We need a piece that ties the side of a box beam to the plate closing its end, in the corner between them. Take the beam's lower corner at the plate as datum.

- The beam's side is 140 mm high. It has M6 threads 22 mm from the plate, at heights of 20 and 120 mm.
- The plate has M6 threads 22 mm out from the beam, at heights of 40 and 108 mm.
- In one of the piece's two places, the plate's lower corner is cut away: its edge rises from the datum at 45° until it is 42 mm out, then goes straight up. Nothing should show past that edge.

The piece may carry 550 N of the machine's weight from beam to plate, indoors. There are two in each machine, 20 a year.

Two flat faces at a right angle, with two threads in each, call for plain angle stock. I take extruded 6063, 40 × 40 × 4 mm, sawn to the beam's full 140 mm. At 20 a year it needs no tool.

The leg on the plate would stick out below the plate's slanting edge, so its lower end is sawn at 45° from the corner. It then follows that edge, and its 40 mm width stays 2 mm inside the upright part. The edge of the lower hole on this leg is still 9 mm from the cut.

All four holes are 6.6 mm, which leaves some play to square the plate before tightening. They sit 18 mm from the leg's free edge. With 550 N on two screws, each hole bears 275 / (6 × 4) = 11 MPa, so 4 mm is ample. Tumbling breaks the sawn edges.

The part in FreeCAD (millimetres):

```python
"""Left angle."""

import FreeCAD as App
import Part
from FreeCAD import Vector

CLEARANCE = {3: 3.4, 4: 4.5, 5: 5.5, 6: 6.6, 8: 9}
TUBE_H = 140
ANGLE_LEG, ANGLE_T, ANGLE_GAUGE = 40, 4, 22
ANGLE_BEAM_Z, ANGLE_PLATE_Z = (20, 120), (40, 108)
UP = Vector(0, 0, 1)
RIGHT = Vector(1, 0, 0)
BACK = Vector(0, 1, 0)


def cleared(places, d, depth):
    return [Part.makeCylinder(CLEARANCE[d] / 2, depth, p, -out) for p, out in places]


def outline(points, x_dir=RIGHT, y_dir=BACK):
    """A closed face through (x, y)."""
    corners = [x_dir * x + y_dir * y for x, y in points]
    return Part.Face(Part.makePolygon(corners + corners[:1]))


def angle_holes(leg, heights):
    if leg == "x":
        return [(Vector(ANGLE_GAUGE, ANGLE_T, z), BACK) for z in heights]
    return [(Vector(ANGLE_T, ANGLE_GAUGE, z), RIGHT) for z in heights]


plate_leg = "x"
beam_leg = "y"

section = [(0, 0), (ANGLE_LEG, 0), (ANGLE_LEG, ANGLE_T), (ANGLE_T, ANGLE_T), (ANGLE_T, ANGLE_LEG), (0, ANGLE_LEG)]
along, across = (RIGHT, BACK) if plate_leg == "x" else (BACK, RIGHT)
mitre = outline([(0, 0), (ANGLE_LEG, 0), (ANGLE_LEG, ANGLE_LEG)], along, UP)
mitre.translate(across * -ANGLE_LEG)

angle = outline(section).extrude(UP * TUBE_H)
angle = angle.cut(mitre.extrude(across * (2 * ANGLE_LEG)))
angle = angle.cut(cleared(angle_holes(plate_leg, ANGLE_PLATE_Z) + angle_holes(beam_leg, ANGLE_BEAM_Z), 6, ANGLE_T))

result = angle.removeSplitter()
Part.show(result)
```
